A UV light unit rides out of a gel cabinet on this part, which also catches what drips from it. Positions in mm: x rearward and y across from the unit's middle, z up from the slides' centreline.

- Two drawer slides, their inner rails 21 high, with faces 356 apart; M4 screws at x −115, −25 and 65.
- The unit is 254 × 343, its vented underside at z −10.5. It stands on 10 mm feet at x ±110, y ±155.
- Two 5.3 mm holes in that underside, at y ±150, locate it. It lifts out by hand.
- Drips fall from a rim 258 × 347. Hold 0.9 litre before liquid reaches the vents.
- The unit's knob and cable gland begin at z 23.5.
- A gloved hand pulls the drawer out.
- Drawer and unit weigh 71 N; someone may press with 100 N more.
- Room: x −170 to 150, down to z −35.
- Water, 70% ethanol. 300 a year.

The drawer has to be a liquid-tight pan as well as a carrier. It is laser cut from 1.5 mm DC01 steel, folded up on four sides, welded at the corners and powder coated against the wet.

Inside it measures 289 × 353 mm. Up to the unit's vents it holds 289 × 353 × 10 = 1.02 million mm³, about 1 litre. The drip rim lies 3 mm inside the side walls and 3.5 mm inside the rear one.

The walls are 38 mm high. They stand 5.5 mm above the slides' inner rails and stop 7.5 mm under the knob and gland. The slide screws enter 20.5 mm above the pan's floor, well over the 10 mm liquid level. Their holes are 5.4 mm, for pressed-in M4 nuts.

The pan reaches further forward than back. That leaves 29.5 mm between front wall and unit for gloved fingers, so the wall itself is the handle. Its top is a laser-cut edge 1.5 mm thick, which would cut a glove if left square. Both its corners are therefore rounded to 0.5 mm before coating.

Two 4 mm holes take pressed studs, which enter the unit's 5.3 mm holes loosely enough for it to lift straight off. These holes lie under the liquid, and a pressed joint alone is not sure to be tight. After coating, each stud therefore gets a bead of neutral-cure silicone round its foot, inside the pan. The bead is about 3 mm high, and so stays clear of the unit's underside, 10 mm above the floor.

CAD program (CadQuery, mm):

```python
"""Tray. A welded pan that catches what runs off the transilluminator, which stands in it on its own feet, is located by two studs and lifts out. Its front wall is the pull. The slides' centreline, the brief's z = 0, lies here at z = 98."""

import cadquery as cq

T = 1.5
TRAY_Z = 76
TRAY_W = 356
TRAY_H = 38
TRAY_FRONT = -158
TRAY_BACK = 134
SLIDE_X = -150
SLIDE_Z = 98
DRAWER_HOLES = (35, 125, 215)
CLINCH_M4 = 5.4
PULL_R = 0.5

TRAY_SCREWS = [(SLIDE_X + x, SLIDE_Z) for x in DRAWER_HOLES]
TRAY_STUDS = [(0, -150), (0, 150)]  # sealed inside with silicone after coating


def channel(plane, width, height, t, length):
    side = width / 2
    return (
        cq.Workplane(plane)
        .moveTo(-side, height)
        .lineTo(-side, 2 * t)
        .tangentArcPoint((2 * t, -2 * t))
        .lineTo(side - 2 * t, 0)
        .tangentArcPoint((2 * t, 2 * t))
        .lineTo(side, height)
        .lineTo(side - t, height)
        .lineTo(side - t, 2 * t)
        .tangentArcPoint((-t, -t))
        .lineTo(-side + 2 * t, t)
        .tangentArcPoint((-t, t))
        .lineTo(-side + t, height)
        .close()
        .extrude(length / 2, both=True)
    )


def pan(length, width, height, t):
    """A box folded up from z = 0. Its corners are drawn open, but are welded shut"""
    corners = (
        cq.Workplane("XY", origin=(0, 0, 3 * t))
        .rarray(length - t, width - t, 2, 2)
        .rect(t + 0.6, t + 0.6)
        .extrude(height - 3 * t)
    )
    walls = (
        cq.Workplane("XY", origin=(0, 0, 3 * t))
        .rect(length, width)
        .rect(length - 2 * t, width - 2 * t)
        .extrude(height - 3 * t)
        .cut(corners)
    )
    return (
        channel("XZ", length, height, t, width - 6 * t)
        .union(channel("YZ", width, height, t, length - 6 * t))
        .union(walls)
    )


screw_holes = (
    cq.Workplane("XZ")
    .pushPoints(TRAY_SCREWS)
    .circle(CLINCH_M4 / 2)
    .extrude(TRAY_W, both=True)
)
stud_holes = (
    cq.Workplane("XY", origin=(0, 0, TRAY_Z))
    .pushPoints(TRAY_STUDS)
    .circle(4 / 2)
    .extrude(4, both=True)
)

tray = (
    pan(TRAY_BACK - TRAY_FRONT, TRAY_W, TRAY_H, T)
    .translate(((TRAY_FRONT + TRAY_BACK) / 2, 0, TRAY_Z))
    .cut(screw_holes)
    .cut(stud_holes)
    .faces(">Z")
    .faces("<X")
    .edges("|Y")  # both corners of the front wall's top, where gloves pull
    .fillet(PULL_R)
)

result = tray
```
